Plugs to IEC 60603-7 go into this housing, latch downward, with 20 N, and a cord may pull one with 75 N; 1,440,000 are needed a year, in V-0 plastic. From the opening's middle and the latch's catch plane, a bezel 2.4 mm thick lies in front with a window 17 mm high, jacks stand 15.5 mm apart, slots for other parts leave 12 mm of bezel per jack to bear on, and a 1.6 mm board lies at z = -20 with 2 mm holes at x = ±6.1, y = -1.8 and solder joints 0.9 high along y = -7.5. Eight springs, 0.4 wide at 1.02 pitch, rest with their undersides at y = 1.33 near z = -6.5 and rise to tips near y = 4.3, z = -0.7; their carrier, 12 x 4.56 mm about y = 1.55, enters from behind, with arms at x = ±5.5 whose barbs catch at z = -7.6.

Plug fit comes first: the cavity is 11.9 x 6.8 mm at its stop, 6.1 mm behind the catch. Below it, the mouth narrows from 6.3 to 4.06 mm, leaving two shoulders 2.4 mm thick for the latch. At 75 N each shears with about 37.5/(2.25 x 2.4) = 7 MPa.

A flange 11.9 mm wide and 1.2 thick behind the bezel takes the pull onward. Two pegs locate the housing on the board, and a step at its lower rear edge clears the solder joints.

Two combs with 0.5 mm teeth guide the springs in slots of 0.52 mm, so neighbours cannot touch. The lower comb's floor carries them, and its face stops the plug. A 0.9 mm wall in front of the upper comb keeps plugs from hitting the tips end-on.

PA6 V0 flows into such thin teeth. Cores from front and rear meet at the catch plane, so the mould needs no slide.

The part in CadQuery (millimetres):

```python
"""Jack housing. Shut in between the bezel and the board."""

import math

import cadquery as cq

DRAFT = 0.5
BEZEL_T = 2.4
PLAY = 0.1
JACK_D = 20  # from a jack's flange to the board
JACK_W, JACK_H = 15.3, 16.8
PLUG_W, PLUG_H, PLUG_STOP = 11.9, 6.8, 6.1
LATCH_W, LATCH_H, LATCH_LEAD, LEVER_W = 6.3, 1.55, 0.6, 4.06
ROOF_W, ROOF_H = 8.4, 1.3
FLANGE_TOP, FLANGE_LOW, FLANGE_T, NOSE_LEAD = 9.4, -9, 1.2, 0.3
ROOM_W, ROOM_TOP, ROOM_LOW, RAIL, STOP_T, NOSE_TOP = 12.2, 7.2, -7.2, 1.2, 2.5, -0.4
COMB_TOP, COMB_T, GUARD_T, GUARD_L, TOOTH = 2.6, 1.2, 0.9, 1.8, 0.5
PEG_X, PEG_Y, PEG_D, PEG_PAD = 6.1, -1.8, 1.8, 2.3
STEP_Y, STEP_D = -6.2, 1.5  # room for the terminals' solder joints
PINS = 8
PIN_PITCH = 1.02
STRIP = 0.45
ROOT_Y = 1.55
INSERT_H = 4.4
ARM_X = 5.5
ARM_T = 0.8
ARM_H = 1.8
ARM_CATCH = -7.6
BOARD_T = 1.6
STOP_Z = -PLUG_STOP - STOP_T


def band(width, low, high, start, length):
    """A block between two heights, extruded from start."""
    return (
        cq.Workplane("XY", origin=(0, (low + high) / 2, start))
        .rect(width, high - low)
        .extrude(length)
    )


def drafted_band(width, low, high, start, length, draft=DRAFT):
    """A band that widens on all sides along its length, or narrows if the draft is negative."""
    growth = 2 * abs(length) * math.tan(math.radians(draft))
    return (
        cq.Workplane("XY", origin=(0, (low + high) / 2, start))
        .rect(width, high - low)
        .workplane(offset=length)
        .rect(width + growth, high - low + growth)
        .loft(ruled=True)
    )


def make_plug_room():
    """The jack's cavity, and the rebates at its end that the insert's barbs catch in."""
    rebates = (
        cq.Workplane("XY", origin=(0, ROOT_Y, -PLUG_STOP))
        .pushPoints([(-(PLUG_W - ARM_T) / 2, 0), ((PLUG_W - ARM_T) / 2, 0)])
        .rect(ARM_T, ARM_H + 2 * PLAY)
        .extrude(PLUG_STOP + ARM_CATCH)
    )
    room = drafted_band(PLUG_W, -PLUG_H / 2, PLUG_H / 2, -PLUG_STOP, PLUG_STOP + BEZEL_T)
    return room.union(rebates)


def comb(front, back, low, high):
    """Teeth on both sides of each spring; their pointed backs lead the springs in."""
    half = [(TOOTH / 2, front), (TOOTH / 2, back + TOOTH), (TOOTH / 4, back)]
    outline = [(-x, z) for x, z in half] + half[::-1]
    teeth = cq.Workplane("XZ", origin=(0, low, 0))
    for i in range(PINS + 1):
        middle = (i - PINS / 2) * PIN_PITCH
        teeth = teeth.polyline([(middle + x, z) for x, z in outline]).close()
    return teeth.extrude(low - high)


roof, ledge = PLUG_H / 2, ROOT_Y - STRIP / 2
seat_low, seat_top = ROOT_Y - INSERT_H / 2, ROOT_Y + INSERT_H / 2

jack = (
    cq.Workplane("XY")
    .rect(JACK_W, JACK_H)
    .extrude(BEZEL_T)
    .faces(">Z")
    .edges("|X")
    .chamfer(NOSE_LEAD)
    .union(drafted_band(JACK_W, -JACK_H / 2, JACK_H / 2, 0, -JACK_D, -DRAFT))
    # flange behind the bezel
    .union(band(PLUG_W, FLANGE_LOW, FLANGE_TOP, 0, -FLANGE_T))
    # mouth: way for the latch and its lever
    .cut(band(LATCH_W, -roof - LATCH_H, 0, 0, BEZEL_T))
    .cut(band(LEVER_W, -JACK_H / 2, 0, 0, BEZEL_T))
    # notch in its roof; the wall behind it shields the springs' tips
    .cut(band(ROOF_W, 0, roof + ROOF_H, GUARD_T, BEZEL_T))
    # lead-in for the latch
    .cut(
        drafted_band(
            LATCH_W + 2 * LATCH_LEAD, -roof - LATCH_H - LATCH_LEAD, 0, BEZEL_T, -LATCH_LEAD, -45
        )
    )
    # rooms above and below the plug, cored from behind
    .cut(drafted_band(ROOM_W, seat_top + RAIL, ROOM_TOP, 0, -JACK_D))
    .cut(drafted_band(ROOF_W, COMB_TOP + 2 * PLAY, ROOM_TOP - RAIL, 0, -JACK_D))
    .cut(drafted_band(ROOM_W, ROOM_LOW, -roof - RAIL, 0, -JACK_D))
    .cut(drafted_band(LATCH_W, ROOM_LOW + RAIL, NOSE_TOP, 0, -JACK_D))
    # upper comb, which holds each tip in a slot of its own
    .union(comb(0, -GUARD_L, COMB_TOP, ROOM_TOP + PLAY))
    .cut(make_plug_room())
    # room behind the plug's stop, with rails for the insert
    .cut(drafted_band(ROOM_W, -roof - RAIL, seat_low - PEG_PAD, STOP_Z, -JACK_D))
    .cut(drafted_band(2 * PEG_X - PEG_PAD, -roof, roof, STOP_Z, -JACK_D))
    .cut(drafted_band(ROOM_W, seat_low, seat_top, STOP_Z, -JACK_D))
)

# way through the stop for the insert's arms and the springs
way = band(2 * ARM_X + PLAY, ROOT_Y - ARM_H / 2 - PLAY, roof, STOP_Z, STOP_T).cut(
    band(PINS * PIN_PITCH + TOOTH, 0, ledge, STOP_Z, STOP_T)
)

# pegs
pegs = (
    cq.Workplane("XY", origin=(0, PEG_Y, -JACK_D))
    .pushPoints([(-PEG_X, 0), (PEG_X, 0)])
    .circle(PEG_D / 2)
    .extrude(-BOARD_T)
    .faces("<Z")
    .edges()
    .chamfer(2 * PLAY)
)

jack = (
    jack.cut(way)
    # lower comb, on whose floor the springs are preloaded
    .union(comb(-PLUG_STOP, -PLUG_STOP - COMB_T, ledge, COMB_TOP))
    # step over the lower terminals' tails
    .cut(band(JACK_W, -JACK_H / 2, STEP_Y, -JACK_D, STEP_D))
    .union(pegs)
)

result = jack
```
